- It receives the clamp screw of an adjustable microswitch, behind a steel mounting plate.
- Screw: M3 x 30, from the front. It passes the 10.3 mm switch, an 8 mm spacer and the plate, which is 4.76 or 6.35 mm thick.
- The plate's hole is 6.4 mm wide, so the screw can shift up to 1.7 mm from its centre.
- The part must bear on the plate all round the hole in every setting, and be held by hand from behind while the screw is tightened.
- A motor stands close beside it.
- Only the screw's clamping force acts on it.
- Damp air; it is not painted with the frame.
- Quantity: 120 a year.

A common M3 nut is 5.5 mm across its flats and would drop into the 6.4 mm hole. A small tapped strip bridges it.

The strip is 12 mm wide. With the screw fully to one side it still overlaps the hole's edge by 1.1 mm. Its 24 mm length gives the fitter something to hold, so it can't spin with the screw.

At 3.04 mm thick it offers six turns of M3 thread. With the thicker plate the screw comes through by 5.3 mm, so all of them engage. It is laser-cut from S235 with 3 mm corners, drilled and tapped in the middle, then zinc-plated against rust.

CAD program (build123d, mm):

```python
"""Nut strip. Behind a motor's plate: the home switch's clamp screw (M3) draws it tight."""

from build123d import *

SHEET = 3.04
SWITCH_SPACER_D = 10
NUT_STRIP_L = 24


def oblong(length, width, radius):
    with BuildSketch(mode=Mode.PRIVATE) as outline:
        RectangleRounded(length, width, radius)
    return outline.sketch


outline = oblong(NUT_STRIP_L, SWITCH_SPACER_D + 2, 3)
thickness = -SHEET
holes = [(3, [(0, 0)])]

with BuildPart() as part:
    extrude(outline, amount=thickness, dir=(0, 0, 1))
    for diameter, places in holes:
        with Locations(*places):
            Hole(diameter / 2)

result = part.part
```
